- Inner half of the hand-operated fold in a drone's arm; 480 a year, used in spray.
- Datum: centre of the butt face between the halves, x outward, z up.
- Inboard: a carbon tube, 40 mm outside and 37 inside, ends at x = -12. It comes with 3.1 mm holes for M3 key screws at x = -25 and -55, above and below. A bush sits between x = -0.3 and -8: a 33.9 mm neck as far as x = -4, then a 36.8 mm flange.
- Outboard: the other half's 45 mm barrel swings out toward -y by 135°. An O-ring, 36 mm inside and 39 outside, seals on the butt face.
- Hinge: upright at x = 0, y = -31. The knuckle has a 9 mm radius and is 40 mm high over its bushes. The pin has a 6 mm shank and a 13 mm head, which presses the knuckle down; springs below pull with 1,350 N.
- A sleeve with a 50.2 mm bore and a 10° cone, from x = 28 on, closes over both halves.
- A catch with a hollow seat of 52 mm diameter is held by an M4 screw at x = -7, on +y.
- The rotor lifts 120 N at x = 371.

The lift bends the joint with 120 N × 0.371 m = 44.5 N m, so tube socket, fork and cradle are one piece of 6061-T6, milled from a block and anodised.

The socket takes 54 mm of tube in a 40.2 mm bore, which leaves 0.1 mm all round for adhesive. Four M3 screws key it. A 34 mm lip, 4 mm long, holds the bush back from the butt face.

The cradle is 35 mm long and lies on +y only, from y = 3, so the barrel can leave toward -y. Its last 7 mm taper at 10° to meet the sleeve.

The fork's faces are 40.3 mm apart. The upper lug has a 13 mm hole and the lower one a 6 mm hole. So the pin's head passes the upper lug, and the springs squeeze the knuckle on the lower one without bending either. The slot reaches 10.5 mm behind the pin, 1.5 mm clear of the knuckle. Two shallow grooves run round the socket.

CAD program (build123d, mm):

```python
"""Fold root."""

import math
from build123d import *

LEAD_IN, BOND = 0.5, 0.1  # chamfer at bores; play of a bonded seat
ARM_D = 40
ARM_BORE = 37
ROOT_SEAT = 12
TONGUE_SEAT = 4
PIN_Y = -31
PIN_D = 6
PIN_HEAD_D = 13
ROOT_D, ROOT_L, RING_D, RING_L, FOLD_BORE, FOLD_LIP = 46, 66, 52, 14, 34, TONGUE_SEAT
ROOT_GROOVES, ROOT_GROOVE_W, ROOT_GROOVE_D = (-47, -36), 3, 43
ROOT_SCREWS_X = (-55, -25)
FORK_Z, FORK_REACH, FORK_WALL_Y, LUG_L = (-20, 20.3), 10.5, -19.9, 13  # the lugs' inner faces
CRADLE_D, CRADLE_L, CRADLE_EDGE, CONE_L, CONE_ANGLE = 50, 35, 3, 7, 10
TONGUE_D = 45
CATCH_X = -7
X, Y, Z = Vector(1, 0, 0), Vector(0, 1, 0), Vector(0, 0, 1)
ADD = Mode.ADD
CUT = Mode.SUBTRACT
ACROSS = {"x": Plane.YZ, "y": Plane.XZ, "z": Plane.XY}


def tan(angle):
    return math.tan(math.radians(angle))


def pad(sketch, along, start, end, mode=ADD, draft=0):
    """Extrudes a sketch between two coordinates, narrowing by the draft. The sketch's own x and y are the two other axes, in alphabetical order."""
    plane = ACROSS[along].offset(-start if along == "y" else start)
    extrude(plane.location * sketch, end - start, dir={"x": X, "y": Y, "z": Z}[along], taper=draft, mode=mode)


def prism(points, along, start, end, r=0, mode=ADD, draft=0):
    with BuildSketch() as outline:
        Polygon(*points, align=None)
        if r:
            fillet(outline.vertices(), r)
    pad(outline.sketch, along, start, end, mode, draft)


def block(x, y, z, r=0, along="z", mode=ADD, draft=0):
    """A box between pairs of coordinates (one number: that wide, centred), with its edges along one axis rounded."""
    spans = {k: sorted(v) if isinstance(v, tuple) else (-v / 2, v / 2) for k, v in zip("xyz", (x, y, z))}
    (u0, u1), (v0, v1) = (span for k, span in spans.items() if k != along)
    prism([(u0, v0), (u1, v0), (u1, v1), (u0, v1)], along, *spans[along], r, mode, draft)


def rod(at, along, d, length, mode=ADD):
    with BuildSketch(Plane(at, z_dir=along)) as section:
        Circle(d / 2)
    extrude(section.sketch, length, mode=mode)


def turned(profile, at=(0, 0, 0), along=Z, mode=ADD):
    """Revolves a profile of (radius, height) about an axis."""
    plane = Plane(at, z_dir=along)
    with BuildSketch(Plane(at, x_dir=plane.x_dir, z_dir=-plane.y_dir)) as section:
        Polygon(*profile, align=None)
    revolve(section.sketch, Axis(at, along), mode=mode)


def hole(at, along, d, depth, lead_in=0):
    if lead_in:
        turned([(0, 0), (d / 2 + lead_in, 0), (d / 2, lead_in), (d / 2, depth), (0, depth)], at, along, CUT)
    else:
        rod(at, along, d, depth, CUT)


CONE = [(CRADLE_D / 2, CRADLE_L - CONE_L), (CRADLE_D / 2 - CONE_L * tan(CONE_ANGLE), CRADLE_L)]

ring, cradle = RING_D / 2, TONGUE_D / 2 + 0.05
side = PIN_Y - FORK_REACH
with BuildPart() as root:
    turned([(cradle, 0), (CRADLE_D / 2, 0), *CONE, (cradle, CRADLE_L)], along=X)
    block((0, CRADLE_L), (-RING_D, CRADLE_EDGE), RING_D + 2, mode=CUT)
    rod((0, 0, 0), -X, RING_D, RING_L)
    rod((0, 0, 0), -X, ROOT_D, ROOT_L)
    block((-RING_L, 0), (side, 0), RING_D)
    block((-RING_L, LUG_L), (side, FORK_WALL_Y - 1.7), RING_D, r=4)
    block((-FORK_REACH, LUG_L), (side - 10, FORK_WALL_Y), FORK_Z, r=3.1, along="x", mode=CUT)
    for x in ROOT_GROOVES:
        turned([(ROOT_GROOVE_D / 2, x), (ring, x), (ring, x + ROOT_GROOVE_W), (ROOT_GROOVE_D / 2, x + ROOT_GROOVE_W)], along=X, mode=CUT)
    hole((-ROOT_L, 0, 0), X, ARM_D + 2 * BOND, ROOT_L - ROOT_SEAT, LEAD_IN)
    hole((-ROOT_SEAT, 0, 0), X, ARM_BORE, ROOT_SEAT - FOLD_LIP)
    hole((0, 0, 0), -X, FOLD_BORE, FOLD_LIP, LEAD_IN)
    hole((0, PIN_Y, ring), -Z, PIN_HEAD_D, ring, LEAD_IN)
    hole((0, PIN_Y, 0), -Z, PIN_D, ring)
    for x in ROOT_SCREWS_X:
        hole((x, 0, ring), -Z, 3, RING_D)
    hole((CATCH_X, ring, 0), -Y, 4, ring)

result = root.part
```
